- Guards a steering-angle encoder that hangs under a vehicle's turning plate, where kicks and floor debris reach it.
- Datum: the plate's underside and the encoder's axis.
- Encoder body: 53 mm diameter, reaching 29 mm down. Its lead leaves straight down the middle through a 9 mm gland that reaches 73 mm below the plate, and ends in a moulded-on socket 10 mm across.
- Plate: 10 mm thick, with four clearance holes for M6 on a 67 mm circle round the same axis. The heads seat 3.7 mm above the underside. The encoder's measuring gear, 72 mm across, turns above them on the same axis.
- It must come off without disturbing the encoder's angle.
- Occasional splashes from wet floors. 600 a year.

The guard has to clear the encoder all round, take its own screws and survive a kick. All of that is round, so it is turned from 6061-T6 bar.

The bore is 55 mm, 1 mm clear of the body, and 31 mm deep, 2 mm clear below it. A 4 mm floor closes the end. The outside is 80 mm across and 35 mm long.

A cup that ends there leaves 38 mm of the gland bare, where a kick still reaches the encoder. So a nose 20 mm across runs on below the floor for those 38 mm, to the gland's end. The hole through floor and nose is 12 mm, because the lead's 10 mm socket has to pass and has no clearance in a 10 mm hole. That leaves 1.5 mm round the gland and a 4 mm wall in the nose.

Round the bore stands a 12.5 mm wall, which the screws need: four 6.6 mm holes on the 67 mm circle run through its whole 35 mm, with 2.7 mm of metal left at the thinnest. M6 x 45 screws come up through them from below and engage over the plate's 10 mm, a good length in steel. The cup touches only the plate, so knocks on it bypass the encoder, and removing it leaves the encoder's own screws alone.

The screws go in from below for the angle's sake. From above, the measuring gear hides them, and with the gear off the encoder's shaft is free to turn. From below, the gear stays on and in mesh while the cup slides off down the lead. This asks one change of the plate's designer: four M6 threads through the 10 mm, in place of the clearance holes and the seats for their heads.

The part in build123d (millimetres):

```python
"""Sensor cup."""

from math import cos, hypot, radians, sin
from build123d import *

def polar(radius, angle, centre=(0, 0)):
    return (centre[0] + radius * cos(radians(angle)), centre[1] + radius * sin(radians(angle)))


def bolt_circle(diameter, count, start=0, centre=(0, 0)):
    return [polar(diameter / 2, start + k * 360 / count, centre) for k in range(count)]


CLEARANCE = {3: 3.4, 4: 4.5, 5: 5.5, 6: 6.6, 8: 9, 10: 11}  # ISO 273
LEAD = 0.5
CUP_PCD = 67
CUP_R, CUP_L, CUP_BORE_R, CUP_FLOOR, CUP_HOLE_R = 40, 35, 27.5, 4, 6  # the lead's socket passes through the hole
CUP_NOSE_R, CUP_NOSE_L = 10, 38  # it covers the gland to its end
CUP_PROFILE = [(CUP_HOLE_R, -CUP_L - CUP_NOSE_L, LEAD), (CUP_NOSE_R, -CUP_L - CUP_NOSE_L, LEAD), (CUP_NOSE_R, -CUP_L), (CUP_R, -CUP_L, LEAD), (CUP_R, 0, LEAD), (CUP_BORE_R, 0, LEAD), (CUP_BORE_R, CUP_FLOOR - CUP_L), (CUP_HOLE_R, CUP_FLOOR - CUP_L)]
DOWN = (Align.CENTER, Align.CENTER, Align.MAX)


def above(points, z):
    """Places on a face that looks along +z."""
    return [Location((x, y, z)) for x, y in points]


def corners(profile):
    """A profile with its chamfers cut."""
    points = []
    for before, (r, z, *size), after in zip(profile[-1:] + profile, profile, profile[1:] + profile[:1]):
        if not size:
            points.append((r, z))
            continue
        for other in (before, after):
            share = size[0] / hypot(other[0] - r, other[1] - z)
            points.append((r + (other[0] - r) * share, z + (other[1] - z) * share))
    return points


def section(profile):
    with BuildSketch(Plane.XZ) as half:
        with BuildLine():
            Polyline(corners(profile), close=True)
        make_face()
    return half.sketch


def holes(places, diameter, depth):
    with Locations(*places):
        Cylinder(diameter / 2, depth, align=DOWN, mode=Mode.SUBTRACT)


with BuildPart() as cup:
    revolve(section(CUP_PROFILE), Axis.Z)
    holes(above(bolt_circle(CUP_PCD, 4), 0), CLEARANCE[6], CUP_L)  # for screws from below, into the plate's threads

result = cup.part
```
